Four screw feet lift a 240 kg vacuum pump off its castors and level it. This part is the screw, which a person turns by a plastic handwheel.

Heights are above the foot pad's top face, with the foot in its travelling position.

- Load: 590 N, or 1,180 N if the machine rocks on two feet.
- Pad: 10 mm high, with an 8.2 mm bore that widens to 30 mm over the lowest 4 mm. It stands still while the screw turns, and rises with it.
- Handwheel: bore 12 mm, from 0.5 to 29.5 mm. It must not slip.
- Nut: M16, from 51 to 73 mm, fixed under a deck whose top is at 76 mm and whose hole is 18 mm wide.
- Travel: 15 mm up and 28 mm down. It must not unscrew any further down.
- The screw, with pad and wheel on it, enters the nut from below.
- 4,000 a year.

The screw has three jobs along its length, so I turn it in three diameters, all from one bar. Free-cutting steel suits the turning and threading, and the part is blackened.

- **Tenon, 8 mm across and 9 mm long.** It turns in the pad. A clip in a 6 mm groove lies in the pad's recess and lifts the pad. The load goes through the shoulder above: 1,180 N on 47 mm² is 25 MPa.
- **Seat, 12.3 mm across and 29.5 mm long.** It has a straight knurl, measured across its crests, and is pressed into the handwheel. Turning the loaded foot takes about 0.2 x 1,180 N x 0.016 m = 3.8 N·m, which a smooth seat in plastic might not hold. A 12.05 mm knurl could slip too: in the 12 mm bore it would bite only 0.025 mm a side, and a moulded bore can be 0.1 mm too wide. At 12.3 mm the knurl still bites 0.1 mm a side in a 12.1 mm bore.
- **Thread, M16 to the top end.** It fills the nut over the whole travel.

A second groove, 104 mm above the shoulder, takes a 23 mm clip once the screw is through the deck. After 28 mm of travel the clip lands on the deck, since it can't pass the 18 mm hole.

CAD program (CadQuery, mm):

```python
"""Foot stem.

z = 0 is the tenon's lower end, 9 mm below the pad's top face. The constants that end in _Z count from the floor.
"""

import cadquery as cq

DECK_Z = 108
FOOT_CLEAR = 22
FOOT_THREAD = 16
FOOT_TRAVEL = 28
STEM_L = 119
STEM_SEAT_D = 12
STEM_SEAT_L = 38.5
FOOT_CLIP, PAD_CLIP = (23, 12, 1.3), (12, 6, 0.7)  # DIN 6799: outside, groove, thickness
FOOT_CLIP_Z = DECK_Z + FOOT_TRAVEL
PAD_H = 10
TENON_D = 8
TENON_L = 9
PAD_PLAY = 0.2
PAD_RECESS = (30, 4)
STEM_Z, PAD_CLIP_Z = FOOT_CLEAR + PAD_H - TENON_L, FOOT_CLEAR + PAD_RECESS[1] - PAD_PLAY - PAD_CLIP[2]
LEAD_IN = 0.5

STEM_KNURL_D = STEM_SEAT_D + 0.3  # across the crests of the straight knurl that grips the handwheel; drawn as a plain cylinder
STEM_SEAT = [(TENON_D / 2 - LEAD_IN, 0), (TENON_D / 2, LEAD_IN), (TENON_D / 2, TENON_L), (STEM_KNURL_D / 2 - LEAD_IN, TENON_L), (STEM_KNURL_D / 2, TENON_L + 1),
             (STEM_KNURL_D / 2, STEM_SEAT_L), (FOOT_THREAD / 2 - 1, STEM_SEAT_L), (FOOT_THREAD / 2, STEM_SEAT_L + 1)]
STEM_TIP = [(FOOT_THREAD / 2, STEM_L - 1.5), (FOOT_THREAD / 2 - 1.5, STEM_L)]

stem = (
    cq.Workplane("XZ")
    .polyline([(0, 0), *STEM_SEAT, *STEM_TIP, (0, STEM_L)])
    .close()
    .revolve(360, (0, 0), (0, 1))
)
for z, (outside, groove, thickness) in ((FOOT_CLIP_Z, FOOT_CLIP), (PAD_CLIP_Z, PAD_CLIP)):
    stem = stem.cut(
        cq.Workplane("XY", origin=(0, 0, z - STEM_Z))
        .circle(outside / 2)
        .circle(groove / 2)
        .extrude(thickness + 0.05)
    )

result = stem
```
